On a cutter arbor, something must hold the hob at its distance from the arbor's collar; that is this part, 120 a year. From the collar's face, 50 mm across, the hob's hub begins at 17.5 mm and is 46 mm across. The arbor between them is ground to 26.98 mm. Its key lies wholly inside the hob and starts 8.5 mm beyond the hub's face. It is 7 mm wide, and its top lies 15.5 mm from the arbor's axis. It is laid in its seat once this part is on, and lifted out before this part comes off. A nut at the far end squeezes the stack with up to 50 kN. The hob's tooth roots turn at 67.5 mm diameter, and the workpiece passes close to them. If the hob stands crooked, the gears are scrap. Users take the stack apart often, with oily hands.

Since the key stops short of this place, a plain ring is enough, with no keyway to weaken or unbalance it. The key is out whenever the ring goes on or off, so the 27 mm bore has only the arbor's 26.98 mm to pass. It is turned from C45 and blackened, because it is stored and handled loose. Sharp edges would cut oily hands, so all of them are broken by 0.5 mm.

The length is 17.5 mm and the bore 27 mm, 0.02 mm over the arbor, so it slides off by hand but sits no more than 0.01 mm off centre.

For the outside I choose 41.95 mm. That is smaller than both the 46 mm hub and the 50 mm collar, so each end face is supported out to its edge, and it stays well inside the hob's tooth roots, clear of the work. The ring's section is 810 mm²; the broken edges leave 701 mm² of end face, and 50 kN presses it with 71 MPa, which C45 takes without yielding.

What matters most is that the two faces are parallel, as any tilt goes straight into the hob. Turning alone does not ensure that, so both faces are then ground, parallel within 0.005 mm; over the hob's 80 mm that is a lean of 0.01 mm at most.

CAD program (CadQuery, mm):

```python
"""Inner spacer."""

import cadquery as cq

RUN = 0.05
HOB_L = 80
ARBOR_D = 27
SHIFT = 55
HOB_Y = SHIFT / 2      # the hob's middle, along the arbor from the same zero as ARBOR_Y
SPACER_D = 42
ARBOR_Y = (-165, 85)
EDGE_BREAK = 0.5      # off every edge, for the hands that take the stack apart

bore = ARBOR_D
d = SPACER_D - RUN
height = ARBOR_Y[1] - HOB_Y - HOB_L / 2      # over both faces, ground parallel within 0.005

result = cq.Workplane("XY").circle(d / 2).circle(bore / 2).extrude(height).edges("%CIRCLE").chamfer(EDGE_BREAK)
```
